Please design the plate that closes the front of a half-rack 4U unit and holds it in its frame. The frame fixes the outline at 211.4 x 177 and the M4 screws on 141.2 x 164.3, both centred.

From the centreline (+x is left, seen from the front) and the lower edge:
- Two angles bear on the back. Their 3.8 mm holes are at x ±30 and ±85, heights 28 and 149.
- Snap-in switches need openings 13 wide and 20 high at x −72, −42, −12 and 29.5, height 58.5.
- Snap-in lamps need 8 mm holes at x −72, −42 and −12, height 89, and at x −72, height 138.

A printed film is bonded over the whole front, except for a 10 mm wide notch at each frame screw, so nothing may stand proud under it. Pushing plugs into the back of the unit loads the worst frame screw with 50 N. Indoor use, 600 a year.

The plate has to look flat and still take a pull at its corners. A frame screw lies 26 mm from the nearest angle fixing, so 50 N gives 1,300 N mm. If a 40 mm wide strip carries it, 2 mm steel sees 1,300/(40 x 2²/6) = 49 MPa. At 1 mm it would be 195 MPa, above the 140 MPa at which DC01 may yield. So it is 2 mm.

Laser cutting gives the outline and every opening in one go, with no bends, and zinc plating follows. Eight 3 mm holes take M3 studs pressed in from the front. Their heads finish flush, so the film lies flat over them and hides them. The switch and lamp openings are the catalogue sizes. The frame holes are 4.8 mm. Holes of 4.2 mm leave an M4 screw 0.1 mm a side, so all four go in only if plate and frame agree within 0.2 mm on each pitch; 4.8 mm allows 0.8 mm.

The part in build123d (millimetres):

```python
"""Front plate."""

from build123d import *

T = 1
D = 392
PLATE_W, PLATE_H, PLATE_T, FOIL_T = 211.4, 177, 2, 0.25  # 4U high (IEC 60297); two fill a 19-inch frame
RACK_X = 141.2
RACK_Z = 164.3
RACK_HOLE = 4.8
FACE = D + PLATE_T + FOIL_T
ANGLE_STUD_X = (-85, -30, 30, 85)
ANGLE_STUD_Z = 28
KEY_X, MODE_X, KEY_Z, LAMP_Z, MAINS_LAMP_Z = (-12, -42, -72), 29.5, 58.5, 89, 138
KEY_CUT = (13, 20)
LAMP_HOLE = 8
UP = (0, 0, 1)
RIGHT = (1, 0, 0)
BACK = (0, -1, 0)
FORE = (0, 1, 0)


def seat(x, y, z, out):
    """A place on a face, with its z axis out of that face."""
    return Plane((x, y, z), x_dir=RIGHT if out[2] else Vector(UP).cross(Vector(out)), z_dir=out).location


PLATE = seat(0, D, PLATE_H / 2, FORE)
KEY_SEATS = [seat(x, FACE, KEY_Z, FORE) for x in (*KEY_X, MODE_X)]
LAMP_SEATS = [*[seat(x, FACE, LAMP_Z, FORE) for x in KEY_X], seat(KEY_X[2], FACE, MAINS_LAMP_Z, FORE)]
ANGLES = [Location(), Pos(0, 0, PLATE_H) * Rot(0, 180, 0)]
ANGLE_STUDS = [a * seat(x, D + PLATE_T, ANGLE_STUD_Z, BACK) for a in ANGLES for x in ANGLE_STUD_X]


def pierce(places, d):
    with Locations(*places):
        Hole(d / 2, 3 * T)


def window(places, size):
    with Locations(*places):
        Box(*size, 6 * T, mode=Mode.SUBTRACT)


with BuildPart() as part:
    with BuildSketch(PLATE):
        RectangleRounded(PLATE_W, PLATE_H, 1)
        with GridLocations(RACK_X, RACK_Z, 2, 2):
            Circle(RACK_HOLE / 2, mode=Mode.SUBTRACT)
    extrude(amount=PLATE_T)
    window(KEY_SEATS, KEY_CUT)
    pierce(LAMP_SEATS, LAMP_HOLE)
    pierce(ANGLE_STUDS, 3)

result = part.part
```
